Where the wiring enters a drone's hollow arm, something must hold the leads, so that folding the arm does not tug at the circuit board behind. The arm is a carbon tube with a 46 mm bore. Seen along it from the tube's axis, two power leads of 6.3 mm run at (±4.5, -8), a signal lead of 3 mm at (0, 1) and, in four of the six arms, an antenna lead of 2.5 mm at (13, 0). The leads already have their plugs on when this part is fitted, and they may need replacing later. Temperatures run from -10 to +45 °C. Each aircraft has six arms, which makes 720 pieces a year.

A rubber disc, slightly too large for the tube, holds itself and the leads with no fastener. It is 47 mm across in a 46 mm bore, so the tube squeezes it onto the leads. The holes match the leads' own diameters and grip once the disc is in.

The plugs will not pass through such holes, so a 1 mm slit runs from each hole out to the rim. A lead is pressed in from the side, and the tube then squeezes the slits narrower. The disc also keeps the leads off the cut edge of the carbon.

EPDM stays elastic over this temperature range and stands damp. At 8 mm thick it stands square in the bore, and can still be cut from sheet with a water jet. A steel-rule die would not do: at the slits its blades would stand only 1 mm apart, and the 8 mm deep strips of waste would jam between them. The grip on the leads is to be tested with a pull.

The part in CadQuery (millimetres):

```python
"""Cable clamp. An oversize rubber disc: the leads go in through its slits, and the arm tube squeezes it onto them."""

import cadquery as cq

TUBE_D, TUBE_WALL = 50, 2
GRIP_T, ARM_LEADS = 8, [(4.5, -8, 6.3), (-4.5, -8, 6.3), (0, 1, 3), (13, 0, 2.5)]  # plus, minus, signal, antenna: y, z, diameter

part = cq.Workplane("XY").circle(TUBE_D / 2 - TUBE_WALL + 0.5).extrude(GRIP_T)
for y, z, d in ARM_LEADS:
    plane = cq.Plane(origin=(y, z, 0), xDir=(y, z, 0), normal=(0, 0, 1))
    hole = cq.Workplane(plane).circle(d / 2).extrude(GRIP_T)
    slit = cq.Workplane(plane).rect(TUBE_D, 1, centered=(False, True)).extrude(GRIP_T)
    part = part.cut(hole).cut(slit)

result = part
```
